A server hangs on mushroom studs that drop into slots in its slide. The front stud must not jump out again if the server is knocked upward; the catch carries none of its weight.

- Stud: head 7 mm across, 0.7 mm thick, lying directly against the slide web's underside. It comes down from one long edge to its seat at mid-width.
- Fixing: two 3 mm rivets in the web, 24 and 33 mm behind the stud.
- Room below the web: two fins, 3 to 4 mm either side of the middle, stand 1 to 8 mm ahead of the stud with the slide shut, their tops 1.4 mm down. Further forward there is 2.8 mm of depth. Studs go in and out only with the slide right out, when the room below the catch is open.
- It must close by itself as the stud seats, and open with one finger at the front, under 30 N.
- The same piece should serve left and right slides, whose studs enter from opposite edges. 200,000 a year.

The stud's head can work the catch itself. A 0.6 mm leaf of hard 301 stainless lies flat under the web, with an eye of 7.8 mm where the 7 mm head seats. Flat, it stays clear of the fins.

Wings on both long edges slope away from the web at 35°. The head slips between one and the web, pushes the leaf down by its own 0.7 mm, and drops into the eye, where the leaf springs back round it. Having two wings lets one stamping serve both hands. They are 8 mm long, as long as the eye, so they also widen the metal beside it.

The leaf runs 21 mm ahead of the stud and ends in a tab bent down for the finger, within the 2.8 mm of depth. The web covers the tab, so it can't be pressed open: a fingernail in the 1.7 mm gap at its tip draws it away from the web. There, 41 mm from the root, about 5 N moves the leaf 0.7 mm at the head's rear edge, 16.5 mm from the root, which frees the head. The tip itself moves 3.3 mm, for which there is room only with the slide right out. The leaf is 10 mm wide and comes from a progressive die.

The part in FreeCAD (millimetres):

```python
"""Stud catch. x runs across from mid-width, y rearward with the stud at 97, z up with the web's underside at 7.7."""

from math import atan2, cos, degrees, radians, sin, tan

import FreeCAD as App
import Part
from FreeCAD import Vector

MEMBER = 1.0
LEAF = 0.6
LEAF_BEND = 5
THICK = 8.7
RIVET = 3
CATCH_RIVETS = (121, 130)


def ray(start, length, angle):
    return start[0] + length * cos(radians(angle)), start[1] + length * sin(radians(angle))


def bent_face(points):
    """A leaf with one bend, seen edge-on: out along the top, back along the underside."""
    a, b, c, d, e, f, g, h, i, j = points
    curves = [
        Part.LineSegment(a, b),
        Part.Arc(b, c, d),
        Part.LineSegment(d, e),
        Part.LineSegment(e, f),
        Part.LineSegment(f, g),
        Part.Arc(g, h, i),
        Part.LineSegment(i, j),
        Part.LineSegment(j, a),
    ]
    return Part.Face(Part.Wire([curve.toShape() for curve in curves]))


def upright_edges(shape, y):
    return [
        edge
        for edge in shape.Edges
        if edge.BoundBox.ZLength > THICK / 2 and abs(edge.CenterOfMass.y - y) < 1e-4
    ]


STUDS = (97, 378, 610, 727)
UNDER = THICK - MEMBER  # the slide web's underside
CATCH = [(135, UNDER - LEAF / 2), (86, UNDER - LEAF / 2), (76, 5.7)]
CATCH_W = 10
CATCH_EYE = 7.8
WING_L = 8
CATCH_PLAN = [(CATCH_W / 2, 135, 1.5), (CATCH_W / 2, 76.1, 2)]
WING_KNEE = (6.2, UNDER - LEAF / 2)
WING_BEND = 4 * LEAF
WING_ANGLE = 35
WING_TIP = ray(WING_KNEE, 2.3, -WING_ANGLE)

# The leaf: a side view (y, z), run across the rail
(end, _), (knee, knee_z), (tip, tip_z) = CATCH
slope = degrees(atan2(knee_z - tip_z, knee - tip))
half_tip = LEAF / 2 / cos(radians(slope))
centre = (
    knee + (LEAF_BEND + LEAF / 2) * tan(radians(slope / 2)),
    UNDER - LEAF - LEAF_BEND,
)
side = [
    (end, UNDER),
    (centre[0], UNDER),
    ray(centre, LEAF_BEND + LEAF, 90 + slope / 2),
    ray(centre, LEAF_BEND + LEAF, 90 + slope),
    (tip, tip_z + half_tip),
    (tip, tip_z - half_tip),
    ray(centre, LEAF_BEND, 90 + slope),
    ray(centre, LEAF_BEND, 90 + slope / 2),
    (centre[0], UNDER - LEAF),
    (end, UNDER - LEAF),
]
strip = bent_face([Vector(-CATCH_W, y, z) for y, z in side]).extrude(Vector(2 * CATCH_W, 0, 0))

# Its plan, with rounded corners
(_, y1, r1), (_, y0, r0) = CATCH_PLAN
plan = Part.makeBox(CATCH_W, y1 - y0, THICK, Vector(-CATCH_W / 2, y0, 0))
plan = plan.makeFillet(r1, upright_edges(plan, y1))
plan = plan.makeFillet(r0, upright_edges(plan, y0))

# The wings: a cross-section (x, z), run along the rail
normal = 90 - WING_ANGLE
centre = (
    WING_KNEE[0] - (WING_BEND + LEAF / 2) * tan(radians(WING_ANGLE / 2)),
    UNDER - LEAF - WING_BEND,
)
section = [
    (0, UNDER),
    (centre[0], UNDER),
    ray(centre, WING_BEND + LEAF, 90 - WING_ANGLE / 2),
    ray(centre, WING_BEND + LEAF, normal),
    ray(WING_TIP, LEAF / 2, normal),
    ray(WING_TIP, -LEAF / 2, normal),
    ray(centre, WING_BEND, normal),
    ray(centre, WING_BEND, 90 - WING_ANGLE / 2),
    (centre[0], UNDER - LEAF),
    (0, UNDER - LEAF),
]
wing = bent_face([Vector(x, STUDS[0] - WING_L / 2, z) for x, z in section]).extrude(
    Vector(0, WING_L, 0)
)
wings = wing.fuse(wing.mirror(Vector(0, 0, 0), Vector(1, 0, 0))).removeSplitter()

rivet_holes = [
    Part.makeCylinder((RIVET + 0.1) / 2, THICK, Vector(0, y, 0)) for y in CATCH_RIVETS
]
eye = Part.makeCylinder(CATCH_EYE / 2, THICK, Vector(0, STUDS[0], 0))

result = strip.common(plan).fuse(wings).removeSplitter()
for hole in rivet_holes + [eye]:
    result = result.cut(hole)
result = result.removeSplitter()
Part.show(result)
```
